This is the pressure body of an inline pump for house heating loops. It hangs between two pipe flanges, carries the motor and leads water through the impeller. Datum: where the pipe and shaft axes cross, motor on the plus side.

- Pipe: faces at ±82.5 mm, 26 mm bore. Each has two 7/16 in bolts at 80 mm centres, square to the shaft, and a 50 to 58.8 mm gasket, 4.5 mm thick.
- Motor: seats at +26 mm, with a 97.92 mm spigot 2 mm long and four M6 screws on a 79 mm square, reaching +11.5 mm.
- Can flange: 95.4 mm across, front at +23.5 mm, sealed by an 86 × 2.5 mm O-ring. An 83 mm bearing plate reaches +22.7 mm.
- Impeller: 76 mm, outlet +8 to +12.5 mm. Its eye runs in a 37.06 mm ring, −9.5 to −2 mm.

Water: 10 bar, 2 to 110 °C, filled once. It pushes the motor off with 6,500 N. Reach at most 50 mm behind the datum. Our foundry sets one core per mould. Yearly: 100,000.

Cast iron in green sand suits this winding, hollow shape, and a loop filled once brings little oxygen to rust it. The mould parts through the pipe and shaft axes, so one core leaves the whole waterway.

The inlet swings away from the motor to reach the eye. The collector's outer wall moves from 40 to 46 mm off the shaft in one turn, then leads to the outlet. Taken as a plain ring, its 4.5 mm wall sees about 1.0 × 46 / 4.5 = 10 N/mm².

The motor joint is milled. The face at +26 mm is the only stop, and the groove floor at +21.5 mm leaves the 2.5 mm cord 2 mm. The casing stands 0.1 mm clear of the can flange and 0.2 mm clear of the bearing plate, so neither can hold the joint open.

Each screw carries 6,500 / 4 = 1,630 N. The lugs are 17 mm thick and give it 14.5 mm of thread. The 12.5 mm ear slots open outward, so bolts slip in from the side.

CAD program (CadQuery, mm):

```python
"""Casing."""

from math import radians, tan
import cadquery as cq

FACE = 82.5  # flange face; two-bolt circulator flange, 7/16 in bolts at 80 centres
PORT_D, FACE_D, FLANGE_BACK = 26, 64, 70.5
GROOVE_ID, GROOVE_OD, GROOVE_DEPTH = 44.5, 58.5, 3.5
EAR_H, SLOT_W, SLOT_FROM = 47, 12.5, 33.5
EAR_TIP = EAR_H + 5.5  # before it is rounded
BOLT_Z, SEAT_D, SEAT_Y, SEAT_L = 40, 24, 73, 8  # spot face behind each slot
RIB_X, RIB_W = 15.5, 8
SEAM, COLLAR_R = 26, 52  # joint with the motor
LUG_X, LUG_HALF, BOLT_PITCH = 9, 45.5, 79
CAST_WALL, CAST_DRAFT, CORE_PRINT = 4.5, 1.5, 25
VOLUTE_R, VOLUTE_GROWTH, VOLUTE_BACK = 41.5, 3, 17  # two-centre spiral
SPIGOT_D = 98
SPIGOT_L = 2
OPENING_D = 78
CAN_GAP, PLATE_GAP = 0.1, 0.2  # the seam is the one hard stop: the casing stands clear of can and bearing plate
SEAL_D, SEAL_CORD, SEAL_DEPTH, SEAL_W = 86, 2.5, 2, 3.5
EYE_D, NECK_D, NECK_X, NECK_L = 31, 37, -9.5, 7.5
SWAN_NECK = [(-75, -21, 17, -20, 20, 0), (-66, -28.5, 14, -20, 20, 0), (-56, -33.5, 9, -20, 20, 0), (-44, -38, 3, -20, 20, 0), (-31, -39.5, -2, -20, 20, 0),
             (-17, -37, -4, -20, 20, 0), (-4, -32, -4, -19.5, 19.5, 0), (6, -26, -4, -17, 17, 0), (14, -20, -5, -12, 12, 0), (19, -14, -7, -6, 6, 0)]
OUTLET_NECK = [(16, -7, 24, -45, 12, 0), (30, -14, 25, -41, 17, 0), (42, -17, 24, -32, 17.5, 0), (52, -17.5, 21, -25, 17.5, 0), (64, -18, 18.5, -19.5, 18, 0)]
INLET = [(-73, -16, 12, -13.5, 13.5, 0), (-64, -23, 8, -14, 14, 0), (-55, -28, 1, -15, 15, 0), (-44, -32.5, -6, -15.5, 15.5, 0), (-31, -34.5, -9.5, -15.5, 15.5, 0),
         (-17, -32, -12, -15.5, 15.5, 0), (-4, -27, -10.5, -14.5, 14.5, 0), (4, -22.5, -10.5, -12, 12, 0), (11, -17, -11, -6, 6, 0)]
OUTLET = [(72, -13, 13, -13, 13, 0), (62, -11.5, 13.5, -14, 11, -1), (52, -8, 15, -18, 7, -5), (42, -3, 16, -24.5, -1, -12), (30, 2, 16, -33, -15, -24), (18, 5, 15, -38, -30, -34)]
CAN_T = 0.5
PLATE_T = 0.8
CAN_X = SEAM - SPIGOT_L - CAN_T
PLATE_X = CAN_X - PLATE_T


def outline(points):
    """A polygon; a third number rounds that corner."""
    sketch = cq.Sketch().polygon([p[:2] for p in points + points[:1]])
    for x, y, radius in (p for p in points if len(p) == 3):
        sketch = sketch.reset().vertices(cq.NearestToPointSelector((x, y, 0))).fillet(radius)
    return sketch.reset()


def turned(points):
    """An outline of (r, z), revolved about z."""
    return cq.Workplane("XZ").placeSketch(outline(points)).revolve(360, (0, 0, 0), (0, 1, 0))


def duct(rows, port=None, full=False):
    """A loft along y through ovals (full: squarer ones) that lean in from their widest line; it may start from the round port at that y."""
    sections = []
    if port:
        r = PORT_D / 2
        sections.append(
            cq.Workplane("XZ", origin=(0, port, 0))
            .moveTo(-r, 0)
            .threePointArc((0, r), (r, 0))
            .threePointArc((0, -r), (-r, 0))
            .wire()
            .val()
        )
    for y, x0, x1, z0, z1, mid in rows:
        halves = []
        for z in (z0, z1):
            count, pull = (2, mid + (z - mid) * 16 / 15) if full else (1, mid + (z - mid) * 4 / 3)
            halves.append([(x0, mid)] + [(x0 + 1, pull)] * count + [(x1 - 1, pull)] * count + [(x1, mid)])
        lower, upper = halves
        sections.append(cq.Workplane("XZ", origin=(0, y, 0)).bezier(upper).bezier(lower[::-1]).wire().val())
    return cq.Workplane(obj=cq.Solid.makeLoft(sections))


def volute(wall):
    """The collector round the impeller: two half rings, the lower one wider."""
    halves = []
    for side, radius in ((1, VOLUTE_R), (-1, VOLUTE_R + VOLUTE_GROWTH)):
        r = radius + wall
        profile = outline([(-2.5 - wall, side * (radius - 19)), (-wall, side * r, 7 + wall), (VOLUTE_BACK + wall, side * r, 3), (VOLUTE_BACK + wall, side * (radius - 19))])
        halves.append(
            cq.Workplane("XY", origin=(0, -side * VOLUTE_GROWTH / 2, 0))
            .placeSketch(profile)
            .revolve(180, (0, 0, 0), (1, 0, 0))
        )
    return halves[0].union(halves[1])


def flange_rib():
    """Stiffens an ear on either side of its bolt."""
    height = EAR_H - 8
    draft = height * tan(radians(2))
    front, back = FLANGE_BACK + 6, FLANGE_BACK + 0.5
    section = (
        cq.Workplane("XZ")
        .polyline([(-RIB_W / 2, 8), (RIB_W / 2, 8), (RIB_W / 2 - draft, EAR_H), (draft - RIB_W / 2, EAR_H)])
        .close()
        .extrude(-FACE)
    )
    return (
        cq.Workplane("YZ")
        .polyline([(back - 0.35 * height, 8), (front, 8), (front - draft, EAR_H), (back, EAR_H)])
        .close()
        .extrude(RIB_W, both=True)
        .intersect(section)
        .faces("<Y")
        .edges("not |X")
        .fillet(1.5)
    )


def flange_plan():
    """Half a flange, with its forked ear."""
    half = [(FACE_D / 2 + 1.5, 0), (FACE_D / 2 + 1, 12, 20), (9, EAR_TIP, 2.6), (SLOT_W / 2 + 0.3, EAR_H - 3, 8), (SLOT_W / 2, SLOT_FROM, SLOT_W / 2 - 0.2)]
    return outline(half + [(-p[0], *p[1:]) for p in reversed(half)])


def flange():
    """The flange on +y as cast, with its raised face left long."""
    lean = EAR_TIP * tan(radians(CAST_DRAFT))
    blank = cq.Workplane("XZ", origin=(0, FLANGE_BACK - 12, 0)).placeSketch(flange_plan()).extrude(-25)
    part = (
        cq.Workplane("YZ")
        .polyline([(FLANGE_BACK, 0), (FACE - 1, 0), (FACE - 1 - lean, EAR_TIP), (FLANGE_BACK + lean, EAR_TIP)])
        .close()
        .extrude(FACE_D, both=True)
        .intersect(blank)
        .faces("<Y or >Y")
        .edges("not <Z")
        .fillet(1.2)
    )
    for x in (-RIB_X, RIB_X):
        part = part.union(flange_rib().translate((x, 0, 0)).intersect(blank.translate((0, -3, -1))))
    parting_rib = (  # rib on the parting line
        cq.Workplane("XZ", origin=(0, FLANGE_BACK + 2, 0))
        .polyline([(-FACE_D / 2, 0), (FACE_D / 2, 0), (FACE_D / 2 - 2, 2.5), (2 - FACE_D / 2, 2.5)])
        .close()
        .extrude(4.5)
    )
    part = part.union(parting_rib).mirror("XY", union=True)
    boss = turned([(0, FLANGE_BACK - 16), (22, FLANGE_BACK - 13, 2.5), (23, FLANGE_BACK - 1, 3), (27, FLANGE_BACK + 3), (FACE_D / 2, FLANGE_BACK + 4), (FACE_D / 2, FACE + 5), (0, FACE + 5)])
    return part.union(boss.rotate((0, 0, 0), (1, 0, 0), -90))


def lug_plan():
    """The square that carries the four corner lugs."""
    corner = LUG_HALF - 0.2
    return outline([(LUG_HALF + 1, 0), (corner, corner, 4), (-corner, corner, 4), (-LUG_HALF - 1, 0), (-corner, -corner, 4), (corner, -corner, 4)])


def casing_body():
    """The outside as cast; the three faces that are machined are left long."""
    lean = COLLAR_R * tan(radians(CAST_DRAFT))
    drafted = (
        cq.Workplane("XZ")
        .polyline([(LUG_X - 1, 0), (LUG_X - 1 + lean, COLLAR_R), (SEAM + 10, COLLAR_R), (SEAM + 10, -COLLAR_R), (LUG_X - 1 + lean, -COLLAR_R)])
        .close()
        .extrude(COLLAR_R, both=True)
    )
    body = (
        cq.Workplane("YZ", origin=(LUG_X - 1.5, 0, 0))
        .placeSketch(lug_plan())
        .extrude(SEAM - LUG_X + 8)
        .intersect(drafted)
    )
    shell = turned([(0, -17), (22, -16, 3), (23.5, -11.5, 1), (28, -10.5, 2), (29, -8), (38, -3), (42, 12), (47.5, 13.5, 1), (48, 16), (COLLAR_R, 17, 1.5), (COLLAR_R, SEAM + 8), (0, SEAM + 8)])
    body = (
        body.union(shell.rotate((0, 0, 0), (0, 1, 0), 90))
        .union(volute(CAST_WALL))
        .union(duct(SWAN_NECK, full=True))
        .union(duct(OUTLET_NECK))
    )
    for rows in (SWAN_NECK, OUTLET_NECK):  # bead on the parting line
        body = body.union(duct([(y, x0 - 0.5, x0 + 3, -0.8, 0.8, 0) for y, x0, *_ in rows]))
    end = flange()
    return body.union(end).union(end.rotate((0, 0, 0), (0, 0, 1), 180))


def waterway():
    """The room that the sand core leaves."""
    water = turned([(0, -18), (EYE_D / 2 - 6, -17), (EYE_D / 2, -12), (EYE_D / 2, NECK_X + NECK_L), (26, NECK_X + NECK_L + 0.5), (OPENING_D / 2 - 2, 6), (OPENING_D / 2 - 2, SEAM + CORE_PRINT), (0, SEAM + CORE_PRINT)])
    water = water.rotate((0, 0, 0), (0, 1, 0), 90).union(volute(0))
    for rows, side in ((INLET, -1), (OUTLET, 1)):
        port = side * (FACE - 1.5)
        core_print = cq.Workplane("XZ", origin=(0, port, 0)).circle(PORT_D / 2).extrude(-side * CORE_PRINT)
        water = water.union(duct(rows, port)).union(core_print)
    return water


casing = casing_body().intersect(cq.Workplane("XY").box(100, 2 * FACE, 150))
casing = casing.cut(cq.Workplane("YZ", origin=(SEAM, 0, 0)).rect(2 * COLLAR_R + 4, 2 * COLLAR_R + 4).extrude(10))
casing = casing.cut(waterway())

groove, shoulder, step = SEAL_D / 2 + SEAL_CORD, CAN_X - CAN_GAP, PLATE_X - PLATE_GAP
bore = turned([(0, NECK_X), (NECK_D / 2, NECK_X), (NECK_D / 2, VOLUTE_BACK - 3), (OPENING_D / 2, VOLUTE_BACK - 3), (OPENING_D / 2, step), (groove - SEAL_W, step), (groove - SEAL_W, CAN_X - SEAL_DEPTH),
               (groove, CAN_X - SEAL_DEPTH), (groove, shoulder), (SPIGOT_D / 2, shoulder), (SPIGOT_D / 2, SEAM), (0, SEAM)])
casing = casing.cut(bore.rotate((0, 0, 0), (0, 1, 0), 90))

casing = casing.cut(
    cq.Workplane("YZ", origin=(SEAM, 0, 0))
    .rarray(BOLT_PITCH, BOLT_PITCH, 2, 2)
    .circle(3)  # M6
    .extrude(-(SEAM - LUG_X + 2))
)
for y in (GROOVE_DEPTH - FACE, FACE):
    casing = casing.cut(
        cq.Workplane("XZ", origin=(0, y, 0)).circle(GROOVE_OD / 2).circle(GROOVE_ID / 2).extrude(GROOVE_DEPTH)
    )
for side in (1, -1):  # flat seats for the bolts
    casing = casing.cut(
        cq.Workplane("XZ", origin=(0, side * SEAT_Y, 0))
        .rarray(1, 2 * BOLT_Z + SEAT_D, 1, 2)
        .slot2D(2 * SEAT_D, SEAT_D, 90)
        .extrude(side * SEAT_L)
    )

result = casing
```
